- Carries rotor, brake hub and encoder of a 400 W servo motor; its front end is the output. 10,000 a year.
- Positions in mm behind the mounting face:
  - output: 14 h6, tip at -30, 5 x 5 key
  - lip seal on 15 mm, -1.7 to 1.3
  - bearing 6202, 2.5 to 13.5, pushed rearward
  - balance rings, bore 17.00, at 16 to 19 and 65 to 68; between them laminations, bore 17.02, with a 3.9 wide inward key, tip 7.7 from the axis
  - brake hub, bore 14.50, 81 to 87.7, stopped at its front
  - brake parts that don't turn, bore 16, 88.3 to 115
  - bearing 6001, 115.05 to 123.05, stopped at its front
  - encoder hub, bore 8, from 127; M3 screw into the end face at 131
- Rings, laminations and hub go on from the rear; the hub takes 3.7 kN, with the tip as anvil.
- 206 N sideways at the tip, 69 N axial, 3.82 N m, 5000 rpm.

The worst bending is at the front bearing: 206 N × 38 mm = 7.8 N m on 15 mm diameter, 24 MPa. C45 carries that easily, so the seats decide the diameters. I turn the shaft from both ends, mill the keyways, harden the seal's track, and grind track and seats between centres, so that they run true to one another.

Untreated, the seal's track would be too soft: at 5000 rpm the lip rubs on the 15 mm diameter at 3.9 m/s, and plain C45 has about 200 HB where the lip needs at least 45 HRC. It would wear a groove and let water in. So the shaft is induction hardened from -3 to 2.5, to at least 45 HRC and 0.5 mm deep after grinding. The output keyway ends 4.5 mm in front of that zone, which keeps its edges from cracking in the quench.

A 19 mm collar is the one high point: the front bearing stops on its front and the rotor on its rear. Behind it the diameters only fall, so the parts of rotor, brake and encoder go on from the rear. The 16.8 mm neck lets the 17 mm rings pass before their press fit starts, and the 14.2 mm neck does the same for the brake hub. The rotor keyway runs out at the hub's shoulder, so the laminations slide straight in.

The output keyway is 3 mm deep, 22.5 mm long and open at the tip. Pressing the hub puts 3.7 kN on about 123 mm² of tip, 30 MPa. The tail's M3 thread starts in a 60° centre.

CAD program (FreeCAD, mm):

```python
"""Shaft."""

import math

import FreeCAD as App
import Part
from FreeCAD import Vector

LEAD_IN = 0.3
M3_DRILL = 2.5
PRESS = 0.03
SEAL_W = 3
SEAL_AT = -1.7
FRONT_BEARING, WAVE_H = (15, 35, 11), 1.2  # 6202; it floats, and its wave washer presses the rotor against the rear bearing
WAVE_AT = SEAL_AT + SEAL_W
FRONT_BEARING_AT = WAVE_AT + WAVE_H
HUB_END = FRONT_BEARING_AT + FRONT_BEARING[2]
BRAKE_END, REAR_BEARING, REAR_BEARING_PLAY = 115, (12, 28, 8), 0.05  # 6001; shut in between wall and brake, it locates the shaft
REAR_BEARING_AT = BRAKE_END + REAR_BEARING_PLAY
SHAFT_D, SHAFT_OUT, SHAFT_STEP_AT = 14, 30, -4
KEY_W = 5
KEY_DEPTH = 3
KEY_L = 22.5
CENTRE_D, CENTRE_DEPTH = 2.5, 3.5
COLLAR_D, CORE_SEAT_D, NECK_D, HUB_SEAT_D, BRAKE_NECK_D, TAIL_D = 19, 17, 16.8, 14.5, 14.2, 8
SHAFT_END, TAIL_THREAD, TAIL_DRILL, TAIL_CENTRE_D = 131, 7.5, 10, 3.6
BEARING_PRESS = 0.01  # k5
SHEET, SHEETS, STACK_AT = 0.5, 92, 19
STACK_L = SHEET * SHEETS
STACK_END = STACK_AT + STACK_L
RING_T = 3
RING_PRESS = 0.04
CORE_KEY_W = 4
CORE_KEY_FLOOR = 7.55
BRAKE_AT = 82
BRAKE_PLATE_T = 2.4
CARRIER_T = 1.9
LINING_T = 1
DISC_AT = BRAKE_AT + BRAKE_PLATE_T
ARMATURE_AT = DISC_AT + CARRIER_T + 2 * LINING_T
HUB_AT = 81
HUB_L = ARMATURE_AT - 0.6 - HUB_AT


def section(points):
    """A half section of (diameter, z) points, to be revolved about Z."""
    corners = [Vector(d / 2, 0, z) for d, z in points]
    return Part.Face(Part.makePolygon(corners + corners[:1]))


def keyway(y, start, end, width):
    """The room of a keyway with its floor at y; its round ends are centred at z = start and z = end."""
    r = width / 2
    a, b = Vector(-r, y, start), Vector(-r, y, end)
    c, d = Vector(r, y, end), Vector(r, y, start)
    outline = Part.Wire([
        Part.LineSegment(a, b).toShape(),
        Part.Arc(b, Vector(0, y, end + r), c).toShape(),
        Part.LineSegment(c, d).toShape(),
        Part.Arc(d, Vector(0, y, start - r), a).toShape(),
    ])
    return Part.Face(outline).extrude(Vector(0, KEY_DEPTH, 0))


def tapped(d, core, thread, drill):
    """The room of a blind tapped hole that enters at z = 0, downward."""
    point = core / 2 / math.tan(math.radians(59))
    profile = section([(0, 0), (d, 0), (d, -thread), (core, -thread), (core, point - drill), (0, -drill)])
    return profile.revolve(Vector(0, 0, 0), Vector(0, 0, 1), 360)


def countersink(d, z, direction):
    """The room of a 60 degree countersink that enters at z."""
    return Part.makeCone(d / 2, 0, d / 2 / math.tan(math.radians(30)), Vector(0, 0, z), direction)


RING_AT = STACK_AT - RING_T
SHAFT_STEPS = [  # diameter, from, to
    (SHAFT_D - 0.005, -SHAFT_OUT, SHAFT_STEP_AT),
    (FRONT_BEARING[0] + BEARING_PRESS, SHAFT_STEP_AT, HUB_END),  # seal's track, z -3 to 2.5: induction hardened, at least 45 HRC, 0.5 deep after grinding
    (COLLAR_D, HUB_END, RING_AT),
    (CORE_SEAT_D + RING_PRESS, RING_AT, STACK_END + RING_T + 1),
    (NECK_D, STACK_END + RING_T + 1, HUB_AT),
    (HUB_SEAT_D + PRESS, HUB_AT, HUB_AT + HUB_L + 1),
    (BRAKE_NECK_D, HUB_AT + HUB_L + 1, REAR_BEARING_AT),
    (REAR_BEARING[0] + BEARING_PRESS, REAR_BEARING_AT, REAR_BEARING_AT + REAR_BEARING[2] + 0.5),
    (TAIL_D - 0.01, REAR_BEARING_AT + REAR_BEARING[2] + 0.5, SHAFT_END),
]


def shaft_profile(steps=SHAFT_STEPS):
    """(diameter, z) from tip to tail; each step has its lead-in on the side that faces its end of the shaft. A low step is all lead-in."""
    points = []
    for (d, start, end), after in zip(steps, [*(d for d, *_ in steps[1:]), 0]):
        lead = 0.2 if start >= RING_AT and end < SHAFT_END else LEAD_IN
        points += [(d - 2 * lead, start), (d, start + lead)] if start < RING_AT else [(d, start)]
        if end < RING_AT:
            points += [(d, end)]
        else:
            points += [(d, end - lead), (d - 2 * lead, end)] if d - after > 2 * LEAD_IN else [(d, end - 0.6)]
    return points


shaft = section([(0, -SHAFT_OUT), *shaft_profile(), (0, SHAFT_END)]).revolve(Vector(0, 0, 0), Vector(0, 0, 1), 360)
shaft = shaft.cut(keyway(SHAFT_D / 2 - KEY_DEPTH, -SHAFT_OUT - KEY_W, -SHAFT_OUT + KEY_L - KEY_W / 2, KEY_W))
shaft = shaft.cut(keyway(CORE_KEY_FLOOR, STACK_AT, HUB_AT, CORE_KEY_W))
shaft = shaft.cut(Part.makeCylinder(0.8, CENTRE_DEPTH - 0.5, Vector(0, 0, -SHAFT_OUT)))
shaft = shaft.cut(countersink(CENTRE_D, -SHAFT_OUT, Vector(0, 0, 1)))
shaft = shaft.cut(tapped(3, M3_DRILL, TAIL_THREAD, TAIL_DRILL).translated(Vector(0, 0, SHAFT_END)))
shaft = shaft.cut(countersink(TAIL_CENTRE_D, SHAFT_END, Vector(0, 0, -1)))

result = shaft.removeSplitter()
Part.show(result)
```
